An air cylinder's moving plate needs a stop that a fitter can set with ordinary spanners. It sits in an M6 thread, 16 deep, in the body's front face, with an M6 lock nut, 5.2 thick and 10 across flats, between its head and the body.

Measured from that face, the plate must come to rest anywhere from 17 down to 12. It lands on a soft pad that your part carries: a disc 9 across and 2 thick, with a stem 5.4 in diameter and 2.4 long that ends in a 5.8 barb. The pad must not fall out, and has to be replaceable.

The blow is about 1.3 kN along the axis, once a cycle. The body's top lies 7 above the axis and nothing may stand higher. Damp halls, -10 to 60 °C; 5,000 a year.

The lengths decide this part. At the shortest gap, 12 mm, the pad takes 2 and the nut 5.2, so the head can be 4.8 high at most. It is 4, which leaves 0.8 mm for setting. At the longest gap the head's underside stands 11 off the body, and an 18.5 mm shank still has 7.5 mm inside it.

Hexagon bar, 10 across flats, gives the head without milling and matches the nut, so one size of spanner fits both. Its corners reach 5.8 from the axis, inside the 7 allowed. Free-cutting steel is quick to turn and thread; nickel plating protects it.

The head has a 5 mm socket, 2.5 deep, that grips the 5.4 stem. A 6 mm groove at its floor catches the barb, yet the soft stem can still be pulled out. Under the head a 4.6 mm relief ends the thread. There the blow gives 1,300 N / 16.6 mm² = 78 MPa in compression. The 1.5 mm floor under the socket is sheared with 1,300 / (3.14 x 4.6 x 1.5) = 60 MPa, so the head is to be tested.

The model, in CadQuery:

```python
"""Stop bolt. z = 0 is the underside of the head; the shank points to -z."""

import math
import cadquery as cq

SINK = 0.25  # countersink beyond the diameter of a hole or thread, a side
M6 = (6, 1, 5)
M6_RELIEF_D, M6_RELIEF_W = 4.6, 1.6  # where a turned thread ends at a shoulder
M6_TIP = 0.7  # chamfer at the start of a male thread
HEX_AF, BOLT_HEAD_H = 10, 4
BOLT_L = 18.5
PAD_SOCKET_D, PAD_SOCKET_DEPTH = 5, 2.5
PAD_GROOVE_D, PAD_GROOVE_W = 6, 1.2  # at the socket's floor


def hexagon(height):
    """An M6 hexagon standing on z = 0, its corners turned off at 30 degrees."""
    corner = HEX_AF / 2 / math.cos(math.radians(30))
    drop = (corner - HEX_AF / 2) * math.tan(math.radians(30))
    corners = (
        cq.Workplane("XZ")
        .polyline([(HEX_AF / 2, 0), (corner, 0), (corner, drop)]).close()
        .polyline([(HEX_AF / 2, height), (corner, height - drop), (corner, height)]).close()
        .revolve(360, (0, 0, 0), (0, 1, 0))
    )
    return cq.Workplane("XY").polygon(6, 2 * corner).extrude(height).cut(corners)


shank = (
    cq.Workplane("XY", origin=(0, 0, -BOLT_L))
    .circle(M6[0] / 2)
    .extrude(BOLT_L - M6_RELIEF_W)
    .faces("<Z").edges().chamfer(M6_TIP)
    .faces(">Z").workplane()
    .circle(M6_RELIEF_D / 2)
    .extrude(M6_RELIEF_W)
)

floor = BOLT_HEAD_H - PAD_SOCKET_DEPTH
socket = (
    cq.Workplane("XZ")
    .polyline([
        (0, floor),
        (PAD_GROOVE_D / 2, floor),
        (PAD_GROOVE_D / 2, floor + PAD_GROOVE_W),
        (PAD_SOCKET_D / 2, floor + PAD_GROOVE_W),
        (PAD_SOCKET_D / 2, BOLT_HEAD_H - SINK),
        (PAD_SOCKET_D / 2 + SINK, BOLT_HEAD_H),
        (0, BOLT_HEAD_H),
    ])
    .close()
    .revolve(360, (0, 0, 0), (0, 1, 0))
)

result = hexagon(BOLT_HEAD_H).union(shank).cut(socket)
```
